The hub joins the four arms of a 120 g indoor quadcopter and carries its circuit board and battery holder. Axes x and y run along the arms; z is height above the floor.

- Arms: 3.5 mm square tubes centred at z = 29, inner ends at radius 15, cross-drilled at radius 19. Two 0.8 mm leads leave each.
- Board: underside at z = 38, 1 mm thick, with 1.9 mm holes over the arms' holes. Its 1.7 × 10 mm screws must also pin the arms; their ends are blunt, because the leads pass under them.
- Two-way lead plugs hang from it beyond radius 16, in pairs toward 135° and 315°.
- Holder: four round seats of 3.5 mm, floors at z = 16.7, radius 24 on the arm lines, screwed from below.
- Battery top at z = 22.5, with 0.9 mm kept for swelling. It must not rise further. The holder is open above it for 18 mm about the axis.
- A temperature sensor hangs to z = 23.4 within 6 mm of the axis.
- Each arm lifts 0.5 N at radius 115.
- Arms 0° and 180° need a mark.
- 10,000 a year.

Everything meets here, so one ABS moulding holds it all in place. Four slides core the arm seats and lead holes.

Each seat is 16 mm deep, from radius 31 to 15. Against 0.5 N × 84 mm = 42 N mm at its mouth, that is a long grip. The seat is drafted, so six straight crush ribs, 3.41 mm across, do the holding. Two stand above, two below and one on each side, so the tube can't twist.

A boss over each arm's hole reaches the board. The board's screw runs down it into the tube, so one screw does two jobs. Posts on the same lines reach down to the holder.

The middle is a tray with 1 mm walls for the slack of the leads. Two 12 mm notches let them out toward the plugs. A 14 mm hole in its floor passes the temperature sensor, and the ring around that hole ends at z = 23.4, where it stops the battery. Two small pips under opposite sockets mark their arms.

The model, in build123d:

```python
"""Hub. Arms along x and y; it stands turned by 45 degrees."""

from math import radians, tan
from build123d import *

WALL = 1.0
DRAFT = 0.8
LEAD_IN = 0.3
ROOT_R = 0.4  # in moulded inside corners
PRESS = 0.09  # interference of an arm's seat, across; the board's screw pins the arm as well
CRUSH_RIB_H, CRUSH_RIB_LAND = 0.5, 0.2  # straight ribs in deep, drafted seats
FRAME_PILOT_D = 1.35
ARM_SIDE = 3.5
ARM_Z, ARM_START = 29, 15
ARM_HOLE_IN = 4
SOCKET, SOCKET_RIB_Y = ARM_SIDE + 0.1, 1.3
LEAD_HOLE = 2.3
PIP_D = 1.6
PIP_H = 0.4
HUB_Z, HUB_TOP, HUB_REACH, HUB_SOCKET_W = 26, 32, 31, 5.9
TRAY_R, TRAY_HOLE_D, TRAY_NOTCH_W = 15.1, 14, 12
BOSS_D, BOSS_R = 4.2, ARM_START + ARM_HOLE_IN
POST_D, POST_R = 3.6, 24
CELL_T = 7.5
CELL_SWELL = 0.9
HOLDER_Z = 14
CELL_Z = HOLDER_Z + WALL
ROOF_Z = CELL_Z + CELL_T + CELL_SWELL
EAR_H = 3.6
EAR_PILOT = 0.9
POST_Z = HOLDER_Z + EAR_H - EAR_PILOT
BOARD_T = 1
BOARD_TOP = 39
BOARD_Z = BOARD_TOP - BOARD_T
ON_FLOOR = (Align.CENTER, Align.CENTER, Align.MIN)


def lean(height):
    """How far a drafted wall leans over that height."""
    return height * tan(radians(DRAFT))


def peg(d, z0, z1, at=(0, 0)):
    """A drafted round boss or cored hole, d across at z0, that narrows toward z1."""
    with BuildPart(mode=Mode.PRIVATE) as cone:
        with Locations(Location((*at, z0), (0 if z1 > z0 else 180, 0, 0))):
            Cone(d / 2, d / 2 - lean(abs(z1 - z0)), abs(z1 - z0), align=ON_FLOOR)
    return cone.part


def slab(x, y, z0, z1, taper=DRAFT):
    """A drafted block or pocket over the ranges x and y at z0, that narrows toward z1."""
    face = Face.make_rect(x[1] - x[0], y[1] - y[0], Plane((sum(x) / 2, sum(y) / 2, z0), (1, 0, 0), (0, 0, z1 - z0)))
    return Solid.extrude_taper(face, (0, 0, z1 - z0), taper)


def crush_ribs(places):
    """The sections of wedge ribs: each has its crest at its place, and widens along that place's x."""
    crest, foot = CRUSH_RIB_LAND / 2, CRUSH_RIB_LAND / 2 + CRUSH_RIB_H
    rib = Face(Wire.make_polygon([(0, crest), (0, -crest), (CRUSH_RIB_H, -foot), (CRUSH_RIB_H, foot)]))
    return [place * rib for place in places]


def arm_socket(mouth, end):
    """The room for an arm: a drafted square seat with a lead-in. Its ribs stand in pairs above and below, so that the arm can't twist."""
    depth = abs(end - mouth)
    plane, wide = Plane((mouth, 0, ARM_Z), (0, 1, 0), (end - mouth, 0, 0)), SOCKET + 2 * lean(depth)
    ribs = [Rot(0, 0, angle) * Pos((ARM_SIDE - PRESS) / 2, y) for angle in (0, 90, 180, 270) for y in ((-SOCKET_RIB_Y, SOCKET_RIB_Y) if angle % 180 else (0,))]
    with BuildPart(mode=Mode.PRIVATE) as room:
        with BuildSketch(plane):
            Rectangle(wide, wide)
        extrude(amount=depth, taper=DRAFT)
        with BuildSketch(plane.offset(LEAD_IN)):
            add(crush_ribs(ribs))
        extrude(amount=depth, mode=Mode.SUBTRACT)
        with BuildSketch(plane):
            Rectangle(wide + LEAD_IN, wide + LEAD_IN)
        extrude(amount=(wide + LEAD_IN - ARM_SIDE) / 2 + 0.1, taper=45)
    return room.part


def pilot(mouth, floor, at, size=FRAME_PILOT_D):
    """The cored hole for a thread-forming screw: drafted, at the pilot's size halfway down, with a lead-in."""
    d = size + lean(abs(floor - mouth))
    with BuildPart(mode=Mode.PRIVATE) as room:
        add(peg(d, mouth, floor, at))
        with Locations(Location((*at, mouth), (0 if floor > mouth else 180, 0, 0))):
            Cone(d / 2 + LEAD_IN / 2, d / 2 - 0.1, 2 * LEAD_IN, align=ON_FLOOR)
    return room.part


def tray_room():
    room = peg(2 * (TRAY_R - WALL), HUB_TOP, HUB_Z + WALL)
    return room.fillet(ROOT_R, room.edges().sort_by(Axis.Z)[:1])


with BuildPart() as hub:
    # Tray that takes the motor leads, with a ring below that holds the cell down
    add(peg(2 * TRAY_R, HUB_Z, HUB_TOP))
    add(peg(TRAY_HOLE_D + 2 * WALL + 0.2, HUB_Z, ROOF_Z))
    # Four sockets, each with a boss for the board above and a post for the holder below
    with PolarLocations(0, 4):
        add(slab((TRAY_R - 2, HUB_REACH), (-HUB_SOCKET_W / 2, HUB_SOCKET_W / 2), HUB_Z, HUB_TOP))
        add(peg(BOSS_D, HUB_TOP, BOARD_Z, (BOSS_R, 0)))
        add(peg(POST_D, HUB_Z, POST_Z, (POST_R, 0)))
    fillet([e for e in hub.edges().filter_by(GeomType.CIRCLE) if e.radius < BOSS_D and HUB_Z - 0.1 < e.arc_center.Z < HUB_TOP + 0.1], ROOT_R)
    with PolarLocations(0, 2):
        add(peg(PIP_D, HUB_Z, HUB_Z - PIP_H, (HUB_REACH - PIP_D, 0)))
    add(tray_room(), mode=Mode.SUBTRACT)
    add(peg(TRAY_HOLE_D, ROOF_Z, HUB_Z + WALL), mode=Mode.SUBTRACT)
    with PolarLocations(0, 2, start_angle=135):
        add(slab((TRAY_R - 4, TRAY_R + 1), (-TRAY_NOTCH_W / 2, TRAY_NOTCH_W / 2), HUB_TOP, HUB_Z + WALL), mode=Mode.SUBTRACT)
    with PolarLocations(0, 4):
        add(arm_socket(HUB_REACH, ARM_START), mode=Mode.SUBTRACT)
        with Locations((ARM_START, 0, ARM_Z)):
            Box(4, LEAD_HOLE, LEAD_HOLE, mode=Mode.SUBTRACT)
        add(pilot(BOARD_Z, ARM_Z, (BOSS_R, 0)), mode=Mode.SUBTRACT)
        add(pilot(POST_Z, HUB_Z, (POST_R, 0)), mode=Mode.SUBTRACT)

result = hub.part
```
